Water at 280 bar enters a cleaning drone through this fitting, 15 L/min of it, sometimes with detergent. On one side it screws into a valve. Measured from the valve's flat face, the port has a plain bore of 14.2 mm for the first 2.5 mm and then an M14 x 1.5 thread to a depth of 10.5 mm. On the other side, users attach a pressure-washer hose by hand, many times a week. Its female union is M22 x 1.5, with a 14 mm spigot that carries its own O-ring and needs a smooth bore. The hose's weight hangs elsewhere. The yearly number is 150.

Stainless 304 bears water, detergent and the wear of daily coupling. The fitting is turned from 24 mm hexagon bar, which holds the 22 mm thread within its flats and leaves 8 mm of hexagon for a spanner.

The M14 stud is 9 mm long, so it can't reach the end of the thread before the hexagon seats. Behind the thread it is relieved to 11.8 mm for 2.5 mm. An O-ring of 1.5 mm cord sits there in the 14.2 mm bore, where a gap of 1.2 mm squeezes it by a fifth.

The hose end has an M22 x 1.5 thread and a smooth 14.1 mm bore, 10 mm deep, for the spigot. A 6 mm passage joins the two sides.

Daily coupling shapes the hose bore: at 14 mm it would leave the 14 mm spigot no clearance, and a sharp mouth would cut the spigot's O-ring. So the bore is 14.1 mm (+0.05/0), and its mouth has a smooth lead-in, 1.5 mm long at 20° to the axis, which opens it to 15.2 mm.

Pressure on the 14.2 mm seal pushes with 28 x 158 = 4,400 N. The relief is the weakest section, 81 mm², so it bears 55 MPa, about a quarter of the steel's yield.

The part in FreeCAD (millimetres):

```python
"""Inlet nipple."""

import math

import FreeCAD as App
import Part
from FreeCAD import Vector

PORT_L = 9
PORT_RELIEF = 2.5
STUD = [(6, -PORT_L), (7, 1 - PORT_L), (7, -PORT_RELIEF), (5.9, -PORT_RELIEF), (5.9, 0)]
INLET_HEX = 24
INLET_OUT = [*STUD, (11.7, 0), (14, 1.2), (14, 6.8), (11.7, 8), (9.9, 8), (9.9, 10.5), (11, 10.5), (11, 21), (10, 22)]  # M22 x 1.5 hose union
INLET_IN = [(3, -PORT_L), (3, 12), (7.05, 12), (7.05, 20.5), (7.6, 22)]  # clears the hose's 14 mm spigot, with a lead-in for its O-ring


def half_section(outside, inside):
    """The face between two profiles of (radius, place along the axis), to be revolved."""
    points = [Vector(r, 0, z) for r, z in [*outside, *inside[::-1]]]
    return Part.Face(Part.makePolygon(points + points[:1]))


flats = INLET_HEX
outside = INLET_OUT
inside = INLET_IN

corner = flats / 2 / math.cos(math.pi / 6)
points = [
    Vector(corner * math.cos(math.radians(a)), corner * math.sin(math.radians(a)), -60)
    for a in range(0, 360, 60)
]
hexagon = Part.Face(Part.makePolygon(points + points[:1])).extrude(Vector(0, 0, 120))
turned = half_section(outside, inside).revolve(Vector(0, 0, 0), Vector(0, 0, 1), 360)

result = turned.common(hexagon).removeSplitter()
Part.show(result)
```
